Inside each of two hospital carts, a flat support carries the main electronic box between two rails. Sizes are in mm, x forward and y to the side, from the cart's origin.

- Rails: 40 mm square tubes centred on y = ±160, with M6 threads in their tops at x = −430 and 0.
- Corner posts: 40 mm square, centred on x = 50 and −480 at y = ±160. The part lies between them.
- Box: up to 14 kg, 380 × 220. Four M6 screws hold it at x = −345 and −85, y = ±120, driven from above. Its base must lie flat.
- Cables up to 8 mm thick rise at x = 0, y = 0, through a push-in grommet for a 32 mm hole.
- Dry indoor air; the part isn't seen.
- 100 a year.

This is a flat plate on two supports, so it is laser-cut from 4 mm S235 and zinc plated, with no bends.

Over the 320 mm between the rails, 14 kg at mid-span gives 137 × 320 / 4 = 11 N m. On a section 478 wide and 4 thick that is about 9 MPa, with 0.2 mm of sag.

Four millimetres hold too few turns of an M6 thread. The box's four holes are therefore 9 mm, countersunk to 10.2 for flush rivet nuts, and the box sits flat.

The plate runs from x = −454 to 24, which leaves 6 mm to each post, and stops 2 mm inside the rails' outer faces. Its four fixing holes are 7 mm for M6, enough to take up the welded frame's error. The 32 mm hole takes the grommet. One pattern serves both carts.

CAD program (OpenSCAD, mm):

```openscad
// Tray.

$fn = 96;

POST_X = [50, -480];
POST_Y = 160;
TRAY_X = -215;
TRAY_SCREWS = [-430, 0];
COMPUTER_LENGTH = 330;
EAR_Y = 120;
thick = 4;
eps = 0.2;

module oblong(u0, u1, v0, v1, radius) {
    offset(r = radius) offset(delta = -radius)
        translate([u0, v0]) square([u1 - u0, v1 - v0]);
}

// For countersunk M6 rivet nuts, where a wall is too thin for a thread.
module riveted(wall, d = 9, wide = 10.2) {
    sunk = (wide - d) / 2;
    translate([0, 0, -wall - eps]) cylinder(h = wall + 2 * eps, d = d);
    translate([0, 0, -sunk]) cylinder(h = sunk + eps, d1 = d, d2 = wide + 2 * eps);
}

// A laser-cut plate with its round openings.
module plate() {
    linear_extrude(thick) difference() {
        oblong(POST_X[1] + 26, POST_X[0] - 26, -POST_Y - 18, POST_Y + 18, 6);
        for (x = TRAY_SCREWS, y = [-POST_Y, POST_Y])
            translate([x, y]) circle(d = 7);
        circle(d = 32);
    }
}

reach = min(130, COMPUTER_LENGTH / 2 - 30);

difference() {
    plate();
    for (dx = [-reach, reach], y = [-EAR_Y, EAR_Y])
        translate([TRAY_X + dx, y, thick]) riveted(thick);
}
```
